- The drive cabinet of a film slitter overhangs the machine's base at the front. This part closes it from below, so that nobody can reach live parts.
- Datum: x from the machine wall's outer face, y rearward from the cabinet's front face.
- The base plate's front edge is at y 280 mm; its top is level with this part's underside.
- The cabinet's front sheet stands on this part. Its outer face runs from (0, 296), where it laps the machine wall's front edge by 6 mm, straight forward to (0, 215), then to (345, 0) and on to x 798 mm, with bends of 4 mm outside radius. The side sheet's inner face is at x 798 mm.
- A 16 mm upright rod for tying cables stands at (360, 360) and must come away with the cabinet.
- Two feet of the mounting plate for the electrics stand at x 470 and 710 mm, y 290 to 296 mm.
- 60 cabinets a year.

Only the overhang needs a floor, since the base plate closes the rest. The sheet therefore ends at y 380 mm, 100 mm behind the base's front edge, instead of running the cabinet's full depth.

That overlap has two uses. The feet of the mounting plate stand at least 10 mm behind the base's edge, so the weight of the electrics presses the sheet on to thick steel rather than bending it. The cable rod also stands on the sheet, with 12 mm of it left behind the rod for the weld. Fixed to the base, the rod would stay behind when the cabinet is taken off.

The outline follows the outer face of the front sheet, with the same 4 mm radius at both bends, so that the seam runs along a flush edge.

It is laser-cut from 2 mm DC01 and stays flat, without openings. It is welded to front, side, rod and the mounting plate's two feet, then powder-coated with the cabinet.

The part in CadQuery (millimetres):

```python
"""Cabinet floor.

The brief's datum (0, 0) lies at x 810, y -400 here; z is up from the underside.
"""

import cadquery as cq

sheet, bend_r = 2, 2
wall_in = 750
wall_t = 60
wall_out = wall_in + wall_t
cabinet_x, cabinet_front, slant_start, slant_end = 1610, -400, -185, 1155
ladder_at = (1170, -40)

depth = ladder_at[1] + 20

result = (
    cq.Workplane("XY")
    .polyline([
        (wall_out, depth),
        (wall_out, slant_start),
        (slant_end, cabinet_front),
        (cabinet_x - sheet, cabinet_front),
        (cabinet_x - sheet, depth),
    ])
    .close()
    .extrude(sheet)
    # the upright edges at both ends of the slant
    .edges("|Z")
    .edges(cq.selectors.BoxSelector(
        (wall_out - 1, cabinet_front - 1, -1),
        (slant_end + 1, slant_start + 1, sheet + 1),
    ))
    .fillet(bend_r + sheet)
)
```
